A robot's main switch and fuse need a home at the end of its body, between two level plates 46.5 mm apart. One is required. Datum: the upper plate's underside, at the middle of its end edge.

Hold the panel from the upper plate, using what is there already. A post 10 mm in diameter with an M5 bolt stands 18 mm in from the edge, on the centre line, and will be cut to suit. A charging socket, M12 with 11 mm flats, comes down through the plate 13 mm in and 22 mm to the left, seen from inside the body. Its tags end 16.5 mm below the datum.

Facing outward:
- A snap-in rocker switch for a 20.2 mm hole, with a key rib 2 mm wide that reaches 10.9 mm from its centre. Its bezel is 23 mm across, its depth 19 mm with tabs.
- A fuse holder, M12 with 11 mm flats, its body 10 mm across and 41 mm deep with tags.

Expect a thumb's push of 10 N.

An angle does it: a flange clamped under the plate by the post and by the socket's nut, and a front that hangs down. It is laser-cut from 2.5 mm ABS and bent hot once. No extra screws are needed.

The flange is 27 mm deep and the panel 70 mm wide. The front is 40 mm high and ends 6.5 mm above the lower plate.

Switch and fuse holder sit 18 mm either side of the middle, so their bodies pass the post between them; the switch clears it by about 4 mm. Both are 26 mm down. The fuse holder's body then runs 4.5 mm below the charging socket's tags.

The switch's hole has a notch for its rib, and the two M12 holes have flats, so none of the three can turn. A 10 N push bends the front with 10 x 26 = 260 N mm; on 70 x 2.5² / 6 = 73 mm³ that is under 4 MPa.

The part in build123d (millimetres):

```python
"""Switch panel. An angle facing +x; the end post and the charge socket's nut clamp its flange.
Drawn upside down from the datum: z runs down from the upper plate's underside, and +y is to the right, seen from inside the body"""

from build123d import *

SHEET = 2.5
BEND_R = 2.5  # inside a hot bend
M5_CLEAR = 5.5
HIP_PITCH = 150
PLATE_W = 160
WAIST_W = 100
OCTAGON_SIDE = 50
CORNER_CUT = (PLATE_W - WAIST_W) / 2
PLATE_L = 2 * (HIP_PITCH + CORNER_CUT) + OCTAGON_SIDE
POST_X, POST_Y, END_POST_Y = 32, 74, 187
FAR_POST_X = 24
POSTS = [(0, -END_POST_Y), (-POST_X, -POST_Y), (POST_X, -POST_Y), (-FAR_POST_X, POST_Y), (FAR_POST_X, POST_Y), (0, END_POST_Y)]
PANEL_THREAD, PANEL_FLATS, PANEL_PLAY = 12, 11, 0.4  # M12 x 1 of the charge socket and the fuse holder
JACK_AT = (-22, 192)
PANEL_Y, PANEL_W, PANEL_H, PANEL_FOOT = PLATE_L / 2, 70, 40, 27  # the switch panel hangs from the upper plate at the end of the body
PANEL_POST_AT, PANEL_JACK_AT = [(y - PANEL_Y, x) for x, y in (POSTS[-1], JACK_AT)]  # in its flange
CONTROLS_X, CONTROLS_DROP = 18, 26  # switch and fuse, either side of the post
SWITCH_HOLE, SWITCH_PLAY = 20.2, 0.2
SWITCH_KEY, SWITCH_KEY_REACH = 2, 10.9  # the rib that keeps it from turning


def flatted_round(play=0.0):
    """The threaded neck of a panel part, or its hole."""
    with BuildSketch(mode=Mode.PRIVATE) as section:
        Circle((PANEL_THREAD + play) / 2)
        Rectangle(2 * PANEL_THREAD, PANEL_FLATS + play, mode=Mode.INTERSECT)
    return section.sketch


def keyed_round(play=0.0):
    """The body of the switch with its rib, or its hole."""
    with BuildSketch(mode=Mode.PRIVATE) as section:
        Circle(SWITCH_HOLE / 2 - SWITCH_PLAY + play)
        Rectangle(SWITCH_KEY + play, SWITCH_KEY_REACH + play, align=(Align.CENTER, Align.MIN))
    return section.sketch


def round_bends(profile, inside, outside):
    for corners, radius in ((inside, BEND_R), (outside, BEND_R + SHEET)):
        fillet([profile.vertices().sort_by_distance((*corner, 0))[0] for corner in corners], radius)


with BuildPart() as panel:
    with BuildSketch(Plane.XZ) as profile:
        Polygon((-PANEL_FOOT, 0), (0, 0), (0, PANEL_H), (-SHEET, PANEL_H), (-SHEET, SHEET), (-PANEL_FOOT, SHEET), align=None)
        round_bends(profile, [(-SHEET, SHEET)], [(0, 0)])
    extrude(amount=PANEL_W / 2, both=True)
    with BuildSketch():
        with Locations(PANEL_POST_AT):
            Circle(M5_CLEAR / 2)
        with Locations(Location(PANEL_JACK_AT, 90)):
            add(flatted_round(PANEL_PLAY))
    extrude(amount=SHEET, mode=Mode.SUBTRACT)
    with BuildSketch(Plane.YZ):
        with Locations((CONTROLS_X, CONTROLS_DROP)):
            add(keyed_round(SWITCH_PLAY))
        with Locations((-CONTROLS_X, CONTROLS_DROP)):
            add(flatted_round(PANEL_PLAY))
    extrude(amount=-SHEET, mode=Mode.SUBTRACT)

result = panel.part
```
